At each end of a track roller, a face seal keeps oil in and mud out. One of its two rings turns with the roller; this part holds the other one still on the shaft. 4,800 a year.

Distances are from the roller's middle. The shaft's seat is 42.07 mm in diameter. A collar of 62 mm on the same seat ends at 66. The standing seal ring is 82 mm outside and fills 56 to 66, round the collar. The turning roller surrounds all this with a recess of 96 mm, from 56 out to its end at 74. A fixed frame plate begins at 82.

When the roller is pushed sideways, the collar leans on this part with up to 20 kN, which has to reach the frame plate. Stones and wet clay get everywhere.

It is a thick cup on a shaft: the rim holds the seal ring and the floor passes the side load on. I turn it from C45, since every surface is round and the bore and seal seat must be true to each other.

The 42 mm bore presses onto the shaft. The floor lies against the collar at 66 and runs to 81.5, leaving 0.5 mm to the frame plate. A side push that shifts the press fit closes that gap and then goes straight through 15.5 mm of solid steel. On the collar's end face 20 kN is about 15 MPa.

The rim is 94 mm outside, 6 mm thick round the seal. It starts at 57, so it stands 1 mm clear of the turning roller both at its end and all round. That narrow, bent gap keeps stones off the rubber.

CAD program (CadQuery, mm):

```python
"""Seal cover."""

import cadquery as cq

BEAM_W = 220
WALL = 8
INSIDE = BEAM_W / 2 - WALL
SADDLE_T = 20


class Bearing:
    """The diameters inside a wheel. Side load runs from the shell through a bush's flange onto the collar, and presses the bush into its seat."""

    def __init__(self, journal, seat, bush, flange, collar, seal, cover, oil_room, flats):
        self.journal = journal
        self.seat = seat  # of collar and cover on the shaft
        self.bush = bush
        self.flange = flange
        self.collar = collar
        self.seal = seal  # floating face seal, whose bore clears the collar by 1
        self.cover = cover
        self.oil_room = oil_room
        self.flats = flats  # across the shaft's ends


HEAVY = Bearing(journal=50, seat=42, bush=58, flange=66, collar=62, seal=82, cover=94, oil_room=68, flats=34)  # bottom rollers and idlers
SEAL_H, SEAL_FACE = 10, 56
COVER_GAP = 0.5

COVER_FLOOR = SEAL_FACE + SEAL_H
BOTTOM_COVER = (HEAVY, INSIDE - SADDLE_T - COVER_GAP)


def make_cover(bearing, end):
    """Pressed against the collar; the frame plate behind it keeps both on the shaft."""
    r, seal, bore = bearing.cover / 2, bearing.seal / 2, bearing.seat / 2
    return (
        cq.Workplane("XZ")
        .polyline([(seal + 0.5, SEAL_FACE + 1), (r - 0.5, SEAL_FACE + 1), (r, SEAL_FACE + 1.5), (r, end - 1), (r - 1, end), (bore, end),
                   (bore, COVER_FLOOR + 0.5), (bore + 0.5, COVER_FLOOR), (seal, COVER_FLOOR), (seal, SEAL_FACE + 1.5)])
        .close()
        .revolve(360, (0, 0, 0), (0, 1, 0))
    )


result = make_cover(*BOTTOM_COVER)
```
